The lower half of a drone's nose closes the front of the frame and carries three radio units and four antennas. From the centreline, forward of the lower deck's screw row and up from that deck, the mating points are: deck screws at ±13 and ±39 mm; upper deck's underside at 48 mm, screws at ±56, 29 forward; cover screws at ±52, 76 forward, 100 up; and the cover's edge through (0, 98), (85, 82), (119, 2) and (107, −66), 112 up in front and falling 27° to the rear. The lower deck ends 7 forward between ±52 and 25 forward beyond ±64. Behind the tray an arm block on each side fills the height between the decks, its front side running from (62, −10) to (155, 25); the upper deck, 1.2 mm thick, is screwed down on both with M3 button heads. The units, 26 × 27 × 11 mm, have screws 34 mm apart; two satellite antennas stand at least 240 mm apart and two rods hang at least 140 mm apart, all on 1/4-36 jacks with 8 mm hexagons and 11.4 mm of thread, of which the rods need 4.5 mm; loads are light, and 60 are needed a year.

Facets, a shelf and four antenna seats in one piece would need a costly mould, and 60 a year do not repay it. Printed in PA12 they cost no tool, so the tray is one piece with 1.2 mm walls.

A 2 mm shelf carries the three units side by side on bosses with 2.3 mm holes for tapping screws. Blocks on the inside take the deck screws in the same way.

The satellite antennas stand on ears outside the rim, 268 mm apart. The rods hang from cone-shaped bosses 160 mm apart. At each jack the wall is 2 mm thick, and a hexagonal pocket of 8.4 mm stops the jack from turning while its nut is tightened. After wall, washer and nut, 11.4 − 2 − 0.5 − 1.8 = 7.1 mm of thread is left. A 6 mm cross hole lets the satellite leads out through the side walls, 3.5 mm below the ears, and from there they turn up into the pockets.

The two cover screws sit in deep wells reached from below, with room for a metal sleeve and a washer.

The model, in CadQuery:

```python
"""Nose tray, placed as in the drone: forward is -y, the lower deck's top is z = 326 and its screw row y = -190."""

import math
import cadquery as cq

TAPPING_PILOT = 2.3
DECK_T = 1.2
BLOCK = 48
FRONT_Z = 350  # arm axes
FLOOR_Z, CEILING_Z = FRONT_Z - BLOCK / 2, FRONT_Z + BLOCK / 2  # the bay between lower and upper deck
DECK_Z = CEILING_Z + DECK_T
SLEEVE_HOLE = 6.3
COVER_WASHER = (9, 3.2, 0.8)
FRONT_ROOT, FRONT_SWEEP = (164, -193), -21
BLOCK_SCREWS = [(s, t) for s in (-3.5, -50, -96.5) for t in (-21, 21)]
SHELL_T, COVER_T = 1.2, 1
NOSE_Y, NOSE_Z, RIM_SLOPE, LIP_H, NOSE_BACK = -288, 438, 27, 10, -124
RIM = [(0, NOSE_Y), (85, -272), (119, -192), (107, NOSE_BACK)]
JAW = [(0, -285, 428), (83, -269, 420), (0, -199, FLOOR_Z), (94, -193, FLOOR_Z), (117, -191, 380)]
WHIP_AT = (80, -235)
WHIP_BOSS = 38
WHIP_CONE = 14
WHIP_Z = 307
POST_AT = (134, -189)
POST_Z = 397
POST_D = 19
POST_ARM = (106, -219)
POST_EAR_H = 10
SMA_HOLE = 6.5
SMA_SEAT = 2
SMA_HEX = (8, 2)
SMA_POCKET = 8.4
COAX_Z = 380.5
COAX_HOLE = 6
CHIN_SCREWS = [(x, -190) for x in (-39, -13, 13, 39)]
LUG_SCREWS = [(56, -219), (-56, -219)]
COVER_SCREWS, COVER_SEAT = [(52, -266), (-52, -266)], 426
SHELF_X, SHELF_Y, SHELF_Z, SHELF_T = 51, -207, 410, 2
MODULE_PITCH = 34
NOSE_MODULES = [(36, -229), (-36, -229), (0, -229)]
FLANGE = 3


def sin(degrees):
    return math.sin(math.radians(degrees))


def cos(degrees):
    return math.cos(math.radians(degrees))


def pair(x, y, z, heading):
    """A place on the left side and its twin on the right."""
    return [cq.Location((x, y, z), (0, 0, 1), heading), cq.Location((-x, y, z), (0, 0, 1), 180 - heading)]


def plan(frame, x, y):
    return (frame * cq.Location((x, y, 0))).toTuple()[0][:2]


def twins(x, y):
    return [(x, y), (-x, y)]


def both_sides(half):
    """A whole outline from its left half, which begins and ends on the middle."""
    return half[1:-1] + [(-x, y) for x, y in reversed(half[1:-1])]


ARMS = pair(*FRONT_ROOT, FRONT_Z, FRONT_SWEEP)


def turned(outline):
    """A body of revolution from (radius, place along the axis) corners."""
    return cq.Workplane("XZ").polyline(outline).close().revolve(360, (0, 0, 0), (0, 1, 0))


def rods(points, z, diameter, height):
    """Upright cylinders that start at z; a negative height goes down."""
    return cq.Workplane("XY", origin=(0, 0, z)).pushPoints(points).circle(diameter / 2).extrude(height)


def facet(a, b, c, inside):
    """The plane through three corners, as a point and the normal that looks away from a point inside."""
    a, b, c = cq.Vector(a), cq.Vector(b), cq.Vector(c)
    normal = (b - a).cross(c - a).normalized()
    return a, normal if normal.dot(a - cq.Vector(inside)) > 0 else normal * -1


def upright(a, b, z):
    """A wall that rises from an edge of an anticlockwise outline."""
    return cq.Vector(*a, z), cq.Vector(b[1] - a[1], a[0] - b[0], 0).normalized()


def faceted(facets, inset=0, ends=()):
    """The body inside the facets and their mirror images, each moved in by inset."""
    body = cq.Workplane("XY", origin=(0, 0, DECK_Z)).box(400, 800, 400)
    for at, normal in [(at - normal * inset, normal) for at, normal in facets] + list(ends):
        for side in (1, -1) if abs(normal.x) > 1e-6 else (1,):
            plane = cq.Plane(origin=(side * at.x, at.y, at.z), normal=(side * normal.x, normal.y, normal.z))
            body = body.cut(cq.Workplane(plane).rect(2000, 2000).extrude(1000))
    return body


def block_screws(arms):
    return [plan(arm, s, t) for arm in arms for s, t in BLOCK_SCREWS]


def module_screws(modules):
    return [(x, y + side * MODULE_PITCH / 2) for x, y in modules for side in (-1, 1)]


def level(z, up):
    return cq.Vector(0, 0, z), cq.Vector(0, 0, up)


def rim_plane(up, drop=0):
    return cq.Vector(0, NOSE_Y, NOSE_Z - drop), cq.Vector(0, sin(RIM_SLOPE), cos(RIM_SLOPE)) * up


IN_NOSE = (0, -200, 420)
RIM_WALLS = [upright(a, b, DECK_Z) for a, b in zip(RIM, RIM[1:] + [(0, NOSE_BACK)])]
JAW_FACETS = [facet(*JAW[:3], IN_NOSE), facet(JAW[1], *JAW[3:], IN_NOSE), *RIM_WALLS]
WHIPS, POSTS = twins(*WHIP_AT), twins(*POST_AT)
WELL_R = COVER_WASHER[0] / 2 + 0.3


def well(depth):
    """The hole for a sleeve, and the room over it for washer, screw and key."""
    return turned([(0, -1), (SLEEVE_HOLE / 2, -1), (SLEEVE_HOLE / 2, FLANGE), (WELL_R, FLANGE), (WELL_R, depth), (0, depth)])


def make_nose_tray():
    # all that stands inside the tray
    fittings = (
        cq.Workplane("XY", origin=(0, SHELF_Y - 80, SHELF_Z - SHELF_T))
        .box(2 * SHELF_X, 80, SHELF_T, centered=(True, False, False))
        .union(rods(module_screws(NOSE_MODULES), SHELF_Z, 7, -10))
        .union(
            cq.Workplane("XY", origin=(0, CHIN_SCREWS[0][1] + 4.5 - 40, FLOOR_Z))
            .box(2 * CHIN_SCREWS[-1][0] + 9, 40, 10, centered=(True, False, False))
        )
        .union(
            cq.Workplane("XY", origin=(0, 0, CEILING_Z - 12))
            .pushPoints([(x, y + 4.5 - 30) for x, y in LUG_SCREWS])
            .box(9, 30, 12, centered=(True, False, False))
        )
        .union(rods(COVER_SCREWS, COVER_SEAT, 2 * (WELL_R + COVER_T), -30))
        .intersect(faceted(JAW_FACETS, SHELL_T / 2))
    )

    # carries a whip antenna
    top = SHELF_Z - WHIP_Z
    blister = (
        turned([(0, 0), (WHIP_CONE / 2 + 1, 0), (WHIP_BOSS / 2, WHIP_CONE), (WHIP_BOSS / 2, top), (0, top)])
        .translate((*WHIP_AT, WHIP_Z))
        .union(
            cq.Workplane("XY", origin=(*WHIP_AT, FLOOR_Z))
            .box(WHIP_BOSS - 8, WHIP_BOSS + 6, CEILING_Z - FLOOR_Z, centered=(True, False, False))
        )
    )

    # carries a satellite antenna
    dx, dy = POST_AT[0] - POST_ARM[0], POST_AT[1] - POST_ARM[1]
    ear_plate = (
        cq.Workplane("XY", origin=(POST_ARM[0] + dx / 2, POST_ARM[1] + dy / 2, POST_Z))
        .slot2D(math.hypot(dx, dy) + POST_D, POST_D, math.degrees(math.atan2(dy, dx)))
        .extrude(-POST_EAR_H)
        .cut(faceted(RIM_WALLS, -0.3, [rim_plane(-1, 0.5)]))
    )

    tray = (
        faceted(JAW_FACETS, ends=[rim_plane(1), level(FLOOR_Z, -1)])
        .union(faceted(RIM_WALLS, ends=[rim_plane(1), rim_plane(-1, LIP_H), level(DECK_Z, -1)]))
        .union(blister)
        .union(blister.mirror("YZ"))
        .cut(faceted(JAW_FACETS, SHELL_T))
        .cut(faceted(RIM_WALLS, 0, [rim_plane(-1)]))
    )
    r = WHIP_BOSS / 2 - SHELL_T
    hollow = turned([(0, 0), (WHIP_CONE / 2 + 0.5, 0), (r, WHIP_CONE - SMA_SEAT - SHELL_T), (r, top), (0, top)])
    for x, y in WHIPS:
        tray = tray.cut(hollow.translate((x, y, WHIP_Z + SMA_SEAT + SMA_HEX[1])))
    tray = tray.union(fittings).union(ear_plate).union(ear_plate.mirror("YZ"))

    # clear of the arm blocks and the deck on them
    edge = [
        (0, CHIN_SCREWS[0][1] + 4.5),
        (CHIN_SCREWS[-1][0] + 30, CHIN_SCREWS[0][1] + 4.5),
        plan(ARMS[0], -75, -BLOCK / 2 - 0.3),
        plan(ARMS[0], 0, -BLOCK / 2 - 0.3),
        (FRONT_ROOT[0], 0),
        (0, 0),
    ]
    tray = tray.cut(
        cq.Workplane("XY", origin=(0, 0, DECK_Z)).polyline(both_sides(edge)).close().extrude(-2 * BLOCK)
    )
    tray = tray.cut(rods(block_screws(ARMS), DECK_Z, 8, FLANGE))

    # up is the way to the antenna
    for places, seat_z, up in ((POSTS, POST_Z - SMA_SEAT, 1), (WHIPS, WHIP_Z + SMA_SEAT, -1)):
        tray = tray.cut(rods(places, seat_z, SMA_HOLE, up * SMA_SEAT)).cut(
            cq.Workplane("XY", origin=(0, 0, seat_z))
            .pushPoints(places)
            .polygon(6, SMA_POCKET / cos(30))
            .extrude(up * (SMA_SEAT - POST_EAR_H))
        )
    tray = tray.cut(
        cq.Workplane("YZ", origin=(0, POST_AT[1], COAX_Z)).circle(COAX_HOLE / 2).extrude(POST_AT[0], both=True)
    )

    tray = (
        tray.cut(rods(module_screws(NOSE_MODULES), SHELF_Z, TAPPING_PILOT, -8.5))
        .cut(rods(LUG_SCREWS, CEILING_Z, TAPPING_PILOT, -8.5))
        .cut(rods(CHIN_SCREWS, FLOOR_Z, TAPPING_PILOT, 8.5))
    )
    cover_well = well(40).rotate((0, 0, 0), (1, 0, 0), 180)
    for x, y in COVER_SCREWS:
        tray = tray.cut(cover_well.translate((x, y, COVER_SEAT)))
    return tray


result = make_nose_tray()
```
